Inside the 47 mm bore of a garden light's post, a three-way terminal strip has to stand above the inner ends of two arms, with its screws facing up. From the arms' common axis, the only support is a flat tongue 24 mm below, 17 mm wide and reaching 20.5 mm to the front, with two M3 threads 8 mm apart at 16 mm; the arms' rubber ends are 10 mm across, and the post's cap closes at 36.5 mm above the axis, its skirt, bored 33 mm, reaching down to 21.5 mm. The strip is 23 mm wide, 16.5 mm deep and 13 mm high, has its clamp screws 4.2 mm in front of and behind the post's axis, and is fixed by two M2.5 screws 8 mm apart on that axis, a screwdriver may push on it with 50 N, the space is dry, and 4,000 a year are needed.

The support is at the front and low, and the strip is central and high, with rubber ends between them. A Z in 2 mm strip goes round them. I use 304, which is enough in a dry, closed space. It is laser-cut and bent with an inner radius of 2 mm, and its holes are drilled after bending so that the bends do not shift them.

The riser's inner face is 8 mm in front of the axis, 3 mm clear of the rubber ends. The shelf carries the strip 12 mm above the axis, and the strip's top stays 11.5 mm under the cap. A 50 N push on the rear terminals acts 16 mm from the bend at the foot, which gives about 71 MPa in the 17 mm wide strip. The foot has 3.4 mm holes, and its corners clear the bore by 1.3 mm.

The model, in OpenSCAD:

```openscad
// Terminal bracket. Origin on the arms' axis. A Z that rises in front of the arms' rubber ends, bent with an inner radius of its thickness.

$fn = 96;

BACKING_FLOOR = 24;

// terminal bracket: it carries the strip above the arms
RISER_W = 17;
RISER_T = 2;
RISER_Y = 9;
RISER_TOP = 12;
RISER_END = 8;

// its foot, on the flat tongue at the front
FOOT_Y = 16;
FOOT_END = 20.5;
FOOT_HOLE = 3.4;

POLE_PITCH = 8;
M2_5 = 2.5;

eps = 0.01;

front = -RISER_Y - RISER_T / 2;
back = -RISER_Y + RISER_T / 2;

// bend radii
inner = RISER_T;
outer = 2 * RISER_T;

// points of an arc about c, from angle a to angle b
function arc(c, r, a, b, steps = $fn / 4) =
    [for (i = [0 : steps]) let (t = a + (b - a) * i / steps) c + r * [cos(t), sin(t)]];

module profile() {
    polygon(concat(
        [[-FOOT_END, -BACKING_FLOOR]],
        arc([back - outer, outer - BACKING_FLOOR], outer, -90, 0),
        arc([back + inner, RISER_TOP - RISER_T - inner], inner, 180, 90),
        [[RISER_END, RISER_TOP - RISER_T], [RISER_END, RISER_TOP]],
        arc([front + outer, RISER_TOP - outer], outer, 90, 180),
        arc([front - inner, RISER_T - BACKING_FLOOR + inner], inner, 0, -90),
        [[-FOOT_END, RISER_T - BACKING_FLOOR]]
    ));
}

module holes(y, d) {
    for (x = [-POLE_PITCH / 2, POLE_PITCH / 2])
        translate([x, y, -BACKING_FLOOR - eps])
            cylinder(d = d, h = BACKING_FLOOR + RISER_TOP + 2 * eps);
}

module bracket() {
    difference() {
        rotate([90, 0, 90])
            linear_extrude(height = RISER_W, center = true)
                profile();
        holes(-FOOT_Y, FOOT_HOLE);
        holes(0, M2_5);
    }
}

bracket();
```
